The pointer of a dial gauge has to go on its shaft at any angle, hold there, and come off again for calibration. This hub joins the two.

Datum is the hub's rear face, with forward positive.
- **Shaft:** taper 1:20, about 2.25 mm across at the datum, ending at +2.8 mm. A 1 mm tip continues to +4.8 mm.
- **Pointer:** aluminium, 0.46 mm thick, with a 4.04 mm hole. It must never turn on the hub.
- **Dial:** 5 mm hole, front face at +0.7 mm. Screw heads on it reach +2.3 mm.
- **Glass:** at +7.5 mm.

The hub is pushed on by hand with 5 to 10 N. The pointer weighs about 0.2 g, so running loads are tiny. Dry air; 8,000 a year.

A 1:20 taper holds by friction at any angle and lets go when pulled, so the bore copies the shaft's. It runs 3.3 mm deep, 0.5 mm past the end of the shaft's taper, so the hub seats on the cone and not on its bottom. A 1.1 mm hole lets the shaft's tip through.

The hub is turned from 304 bar, 4.8 mm long. Its 3.4 mm shank passes the dial's hole with 0.8 mm to spare all round. The pointer sits on a 4 mm seat with its underside at 3.34 mm, a millimetre above the screw heads.

In front, a 6 mm head, 1 mm thick and bevelled, covers the pointer's hole. Behind, metal of the seat is staked out into a lip 4.8 mm across and 0.3 mm thick. The pointer is clamped between the two without glue, and 304 is ductile enough to be staked.

The part in build123d (millimetres):

```python
"""Pointer hub. The lip behind the pointer is staked out of the seat."""

from math import radians, tan
from build123d import *

HUB_D = 6
HUB_HEAD = 1
HUB_BEVEL = 0.6
TIP_HOLE = 1.1
POINTER_T, HUB_SEAT, HUB_LIP = 0.46, 4, (4.8, 0.3)
HUB_L = 4.8
HUB_SHANK = 3.4
HUB_BORE, TAPER, HUB_GRIP, HUB_RESERVE = 2.25, 1 / 20, 2.8, 0.5  # self-holding taper
HUB_DRILL, HUB_DRILL_L = 2, 3.6
POINTER_H = HUB_L - HUB_HEAD - POINTER_T
UP = (Align.CENTER, Align.CENTER, Align.MIN)
DOWN = (Align.CENTER, Align.CENTER, Align.MAX)


def turned(*outline):
    """A solid of revolution about Z, from the (diameter, z) corners of its outside."""
    with BuildPart() as body:
        with BuildSketch(Plane.XZ):
            Polygon((0, outline[0][1]), *[(d / 2, z) for d, z in outline], (0, outline[-1][1]), align=None)
        revolve(axis=Axis.Z)
    return body.part


def drilled(d, depth, angle=118):
    """The room of a blind drilled hole, down from z = 0."""
    with BuildPart() as room:
        Cylinder(d / 2, depth, align=DOWN)
        with Locations((0, 0, -depth)):
            Cone(0, d / 2, d / 2 / tan(radians(angle / 2)), align=DOWN)
    return room.part


HUB_TAPER = [(HUB_BORE - TAPER * z, z) for z in (0, HUB_GRIP + HUB_RESERVE)]
lip = HUB_LIP

with BuildPart() as hub:
    Cylinder(HUB_SHANK / 2, HUB_L, align=UP)
    with Locations((0, 0, POINTER_H)):
        Cylinder(lip[0] / 2, lip[1], align=DOWN)
        Cylinder(HUB_SEAT / 2, POINTER_T, align=UP)
    with Locations((0, 0, HUB_L)):
        Cylinder(HUB_D / 2, HUB_HEAD, align=DOWN)
    chamfer(hub.edges().sort_by(Axis.Z)[-1], HUB_BEVEL)
    add(drilled(HUB_DRILL, HUB_DRILL_L), rotation=(180, 0, 0), mode=Mode.SUBTRACT)
    add(turned(*HUB_TAPER), mode=Mode.SUBTRACT)
    Hole(TIP_HOLE / 2)

result = hub.part
```
